Twenty-one leads leave a flight controller's cast case through one notch in its 2 mm wall. Your part closes that notch round them against rain and dust, to IP55.

Datum is the middle of the notch at the case's open rim. The notch is 76 mm wide at the rim, narrows evenly to 73 mm and is 17 mm high. A soft gasket lies across the rim and closes the fourth side.

The leads run straight through the wall:

- 18 signal leads, 3.5 mm
- two supply leads, 3 mm
- one antenna lead, 2.5 mm

Their order is free. They carry no pull here but shake with the airframe, so no lead may rub on the metal edge. We build 4,000 a year.

Sealing 21 leads of three sizes in a hard part would take a grommet for each. A closed-cell foam piece grips them all and follows their movement, and a simple cutting die makes outline and holes in one stroke.

The outline repeats the notch: 76 mm at the rim, 73 mm at the top, 17 mm high. At equal size the notch does not squeeze the foam, so it is glued in with an unbroken bead along the notch's top and both sides, which holds it and seals its edge. The foam is 4 mm thick, so it stands proud of the 2 mm wall and keeps the leads off its edge.

Each lead has its own hole, 0.5 mm smaller than the lead: 3, 2.5 and 2 mm. The foam stretches round it and closes the gap.

Two rows, 5 and 12 mm from the rim, with a pitch of 6.4 mm, fit all the leads. At least 3.4 mm of foam stays between neighbouring holes and toward the edges, so the webs do not tear when leads are drawn through.

CAD program (CadQuery, mm):

```python
"""Lead comb. Foam, which shuts the case's notch: one hole for each lead, and smaller than it."""

import math
import cadquery as cq


def tan(degrees):
    return math.tan(math.radians(degrees))


def both_x(half):
    """An outline from its half at +x."""
    return half + [(-p[0], *p[1:]) for p in reversed(half) if p[0]]


FC_LEADS = [(3.5, 24), (-3.5, 24)]
FC_ROWS = {28.5: ("Arm 1", "Arm 2", "Lamp", "Arm 3", "Arm 4", "Parachute"), 20.5: ("Latch 1", "Latch 2", "Latch 3", "Latch 4", "Scanner", "Winch"),
    12.5: ("Vision", "Radio", "RTK", "Side radar", "Ground radar", "Rear radar")}
FC_SOCKETS = {name: (x, y) for y, row in FC_ROWS.items() for x, name in zip((-32.5, -22, -12, 12, 22, 32.5), row)}
FC_AERIAL = (-45.5, -1.5)
NOTCH_W, NOTCH_H, COMB_H, COMB_GRIP = 38, 17, 4, 0.5
COMB_PLAN = both_x([(NOTCH_W, 0), (NOTCH_W - NOTCH_H * tan(5), NOTCH_H)])
FC_ENDS = {**FC_SOCKETS, "plus": FC_LEADS[0], "minus": FC_LEADS[1], "Hook antenna": FC_AERIAL}
FC_LEAD_D = {**dict.fromkeys(FC_SOCKETS, 3.5), "plus": 3, "minus": 3, "Hook antenna": 2.5}
COMB_WAYS = dict(zip(sorted(FC_ENDS, key=lambda name: -FC_ENDS[name][0]), [(6.4 * k, z) for k in range(-5, 6) for z in (5, 12)]))
COMB_HOLES = [(FC_LEAD_D[name] - COMB_GRIP, at) for name, at in COMB_WAYS.items()]

comb = cq.Workplane("XY").polyline(COMB_PLAN).close()
for d, at in COMB_HOLES:
    comb = comb.moveTo(*at).circle(d / 2)

result = comb.extrude(COMB_H)
```
